A satellite antenna with a compass stands on a mast on one arm of a farm drone, and this foot joins the mast to the arm. It lies on the flat top of a hinge socket, where two M3 screws hold it, 22 mm apart on the arm's centre line. The mast is an 11 mm round bar with an M3 thread in its end. Its axis is on the same line, 18 mm beyond the inboard screw and 6 mm past the socket's end, where 4.3 mm of air separates the foot from the arm's tube. Antenna and mast weigh about 46 g, and a hard landing triples that. The compass needs surroundings that aren't magnetic. One goes on each of 1,000 aircraft a year, outdoors.

Three times 46 g is only 1.4 N, so strength doesn't size this part; the screw under the mast does. A countersink 6.8 mm wide takes its head and is 1.7 mm deep at the 3.4 mm hole. In 4 mm plate this leaves 2.3 mm of metal for the head to pull on, and the underside stays flat.

6061-T6 isn't magnetic and doesn't rust once anodised. The outline is a plain slot shape, 52 x 14 mm: 6 mm beyond the centres of the end holes, and a little wider than the 11 mm mast, which so stands fully on it. It is laser-cut, then drilled and countersunk in a jig. With three holes in one line there is nothing to bend or mill.

The model, in CadQuery:

```python
"""Antenna foot. The origin is on its underside, 58 mm outboard of the socket's end that the mast stands past; x runs outward along the arm."""

import cadquery as cq

M3_CLEAR = 3.4
M3_SINK = 6.8  # for ISO 10642
TOP_SCREWS = (-46, -24)
MAST_X = -64
FOOT_T = 4

ends = MAST_X - 6, TOP_SCREWS[1] + 6
foot = (
    cq.Workplane("XY")
    .pushPoints([(sum(ends) / 2, 0)])
    .slot2D(ends[1] - ends[0], 14)
    .extrude(FOOT_T)
    .faces(">Z")
    .workplane(origin=(0, 0, FOOT_T))
    .pushPoints([(x, 0) for x in TOP_SCREWS])
    .hole(M3_CLEAR)
    .faces("<Z")
    .workplane(origin=(MAST_X, 0, 0))
    .cskHole(M3_CLEAR, M3_SINK, 90)
)

result = foot
```
